Four stepper motors meet their controller's cable at this circuit board, which hangs 5 mm under a metal base plate on four M3 screws at 40 x 62 mm. Seen from the middle of those screws, a bolt hole in the base lies 15.8 mm toward one long side and 15 mm along it, and an M6 nut, 11.5 mm across its corners, must still go on there. The controller's D-sub 25, 53.1 mm wide and 9.6 mm deep, opens toward the other long side. The motors arrive on four-pin plugs, whose sockets are 12.4 mm wide and 11.5 mm deep. Three relays that short the motors' windings also need room. Currents reach 1.5 A a phase. Ten boards are needed a year.

A 1.6 mm FR4 board from a normal board supplier suits ten a year. The outline is 48 x 70 mm, which puts each screw 4 mm in from two edges.

The D-sub takes one long side. Its 53.1 mm body fits between the screws, which are 62 mm apart, with room for their heads. The four motor sockets go in pairs on the short sides, with their mouths flush with the edge, so plugs enter from outside. Between the pairs a field 47 mm long stays free for the relays. These must be surface-mount types, as the board has no holes for their pins.

A notch 15 mm wide runs in from the remaining long side and ends in a half circle round the bolt hole. It leaves 1.7 mm beside the nut's corners. All connector pins and the D-sub's two lugs have drilled holes, so the pull of a cable goes into the board and not into soldered pads alone.

CAD program (CadQuery, mm):

```python
"""Connector board. Joins the four motors to the controller, and carries the three relays that brake the cranks.

Drawn upside down: z = 0 faces the base plate, and the connectors stand on the other side, which faces down in use.
SPARE_AT and BOARD_AT are places in the base plate seen from above, so NOTCH_AT reverses y.
"""

import cadquery as cq

SPARE_AT = (39.2, -14)
BOARD = (48, 70, 1.6)
BOARD_R, BOARD_HOLES, BOARD_HOLE = 2, (40, 62), 3.2
BOARD_AT = (55, -29)
NOTCH_W = 15  # leaves room for an M6 nut or a stand-off under the base's spare hole
XH = dict(pins=4, pitch=2.5, hole=0.95, pin=0.64, width=12.4, height=6.1, back=2.3, mouth=9.2, depth=6)  # JST S4B-XH-A
MOTOR_PORTS = [(8, 180), (7, 0), (-6, 180), (-8, 0)]  # along the edge, and the edge: legs 1 to 3, yaw
DSUB_25 = dict(pins=25, lugs=47.1, body=53.1, shell=39)
DSUB_PITCH, DSUB_ROWS, DSUB_SET_BACK, DSUB_HOLE = 2.77, 2.84, 7.78, 1


def port(board, set_back, along, edge):
    """Where the middle of a socket's row of pins stands, with its mouth flush with that edge."""
    half = board[1] / 2 if edge % 180 == 0 else board[0] / 2
    return cq.Location((0, 0, 0), (0, 0, 1), edge) * cq.Location((along, set_back - half, 0))


def pin_row(kind):
    return [((i - (kind["pins"] - 1) / 2) * kind["pitch"], 0) for i in range(kind["pins"])]


def dsub_pins(kind):
    """Along the edge, in the two rows by turns."""
    return [((i - kind["pins"] // 2) * DSUB_PITCH / 2, -DSUB_ROWS * (i % 2)) for i in range(kind["pins"])]


def dsub_lugs(kind):
    return [(s * kind["lugs"] / 2, -DSUB_ROWS) for s in (-1, 1)]


MOTOR_SOCKETS, MOTOR_DSUB = [port(BOARD, XH["mouth"], *p) for p in MOTOR_PORTS], port(BOARD, DSUB_SET_BACK, 0, 90)
NOTCH_AT = (SPARE_AT[0] - BOARD_AT[0], BOARD_AT[1] - SPARE_AT[1])

board = (
    cq.Workplane("XY")
    .box(*BOARD, centered=(True, True, False))
    .edges("|Z")
    .fillet(BOARD_R)
    .faces(">Z")
    .workplane(origin=(0, 0, 0))
    .pushPoints([(NOTCH_AT[0] - NOTCH_W / 2, NOTCH_AT[1])])
    .slot2D(2 * NOTCH_W, NOTCH_W)
    .cutThruAll()
    .faces(">Z")
    .workplane(origin=(0, 0, 0))
    .rarray(*BOARD_HOLES, 2, 2)
    .hole(BOARD_HOLE)
)

rows = [(place, pin_row(XH), XH["hole"]) for place in MOTOR_SOCKETS]
rows += [(MOTOR_DSUB, dsub_pins(DSUB_25), DSUB_HOLE), (MOTOR_DSUB, dsub_lugs(DSUB_25), BOARD_HOLE)]
for place, pins, d in rows:
    points = [(place * cq.Location((x, y, 0))).toTuple()[0] for x, y in pins]
    board = board.faces(">Z").workplane(origin=(0, 0, 0)).pushPoints(points).hole(d)

result = board
```
